One removable panel carries the power electronics of a battery robot, above its drive motors.

Datum: panel centre, x forward, y left, mm.
- Supports: four M4 posts at (−57, 96), (−10, 96), (10, −96), (57, −96).
- Large motor driver: M3 holes 72 × 57 apart, centred (22, −57).
- Small driver: 48 × 28 apart, centred (10, −4).
- Regulator (46, 48), fuse box (−46, −12), contactor (−50, −70): two M3 holes each, 50 apart in y.
- Diode: two M3 holes 22 apart in y, centred (−27, −86).
- Control board, 84 × 72: M3 holes 75 × 63 apart, centred (−18, 54); it stands clear of the panel.
- The panel lowers through a hatch leaving 142 × 214.
- Motors lie 6.5 below the post tops.
- Load: 0.33 kg, with jolts. Driver bases give off heat.
- 20 a year.

Everything mounts on one plane, so a flat plate is enough. It is laser-cut from 5052-H32 aluminium, which spreads the drivers' heat. At 132 × 208 mm with 6 mm corners, it passes the hatch with 5 mm to spare at each end and 3 at each side.

The 3 mm thickness gives an M3 thread six turns. The drivers and modules therefore screw straight into 16 tapped holes, and no loose nuts can fall among the motors. Four 4.5 mm holes take the M4 screws into the posts.

The control board has bare joints underneath and needs a gap. Its four holes are 4.2 mm, for pressed-in standoffs. Under the board is an opening of 60 × 48 mm with 10 mm corners.

The part in CadQuery (millimetres):

```python
"""Electronics tray."""

import cadquery as cq

SIDES = (-1, 1)
PLATE = 3
CLEAR = {2.2: 2.6, 2.5: 2.8, 2.9: 3.4, 3: 3.4, 4: 4.5, 5: 5.5, 6: 6.6, 12: 12.3, 16: 16.3}
CLINCH = {3: (4.2, 6.3, 1.5), 4: (5.4, 7.9, 2), 5: (6.4, 8.7, 2)}  # hole, body, height
TRAY_L = 132
TRAY_W = 208
TRAY_POSTS = [(s * x, -s * 96) for s in SIDES for x in (10, 57)]
TRACK_DRIVER, TRACK_DRIVER_AT = (80, 65), (22, -57)
FLIPPER_DRIVER, FLIPPER_DRIVER_AT = (56, 36), (10, -4)
DRIVER_INSET = 4
MODULE_EARS = (-25, 25)
REGULATOR_AT = (46, 48)
FUSE_BOX_AT = (-46, -12)
CONTACTOR_AT = (-50, -70)
DIODE_EARS = (-11, 11)
DIODE_AT = (-27, -86)
CONTROL_BOARD = (84, 72)
CONTROL_BOARD_AT = (-18, 54)
BOARD_INSET = 4.5


def corners(length, width):
    return [(x * length / 2, y * width / 2) for x in SIDES for y in SIDES]


def shifted(points, x, y=0):
    return [(x + u, y + v) for u, v in points]


def driver_holes(size):
    return corners(size[0] - 2 * DRIVER_INSET, size[1] - 2 * DRIVER_INSET)


MODULE_HOLES = [(0, y) for y in MODULE_EARS]
BOARD_HOLES = corners(CONTROL_BOARD[0] - 2 * BOARD_INSET, CONTROL_BOARD[1] - 2 * BOARD_INSET)
TRAY_TAPPED = (shifted(driver_holes(TRACK_DRIVER), *TRACK_DRIVER_AT) + shifted(driver_holes(FLIPPER_DRIVER), *FLIPPER_DRIVER_AT)
               + [p for at in (REGULATOR_AT, FUSE_BOX_AT, CONTACTOR_AT) for p in shifted(MODULE_HOLES, *at)] + shifted([(0, y) for y in DIODE_EARS], *DIODE_AT))

window = (
    cq.Workplane("XY")
    .center(*CONTROL_BOARD_AT)
    .rect(60, 48)
    .extrude(PLATE)
    .edges("|Z")
    .fillet(10)
)

tray = (
    cq.Workplane("XY")
    .rect(TRAY_L, TRAY_W)
    .extrude(PLATE)
    .edges("|Z")
    .fillet(6)
    .faces(">Z")
    .workplane(origin=(0, 0, PLATE))
    .pushPoints(TRAY_POSTS)
    .hole(CLEAR[4])
    .pushPoints(TRAY_TAPPED)
    .hole(3)
    .pushPoints(shifted(BOARD_HOLES, *CONTROL_BOARD_AT))
    .hole(CLINCH[3][0])
    .cut(window)
)

result = tray
```
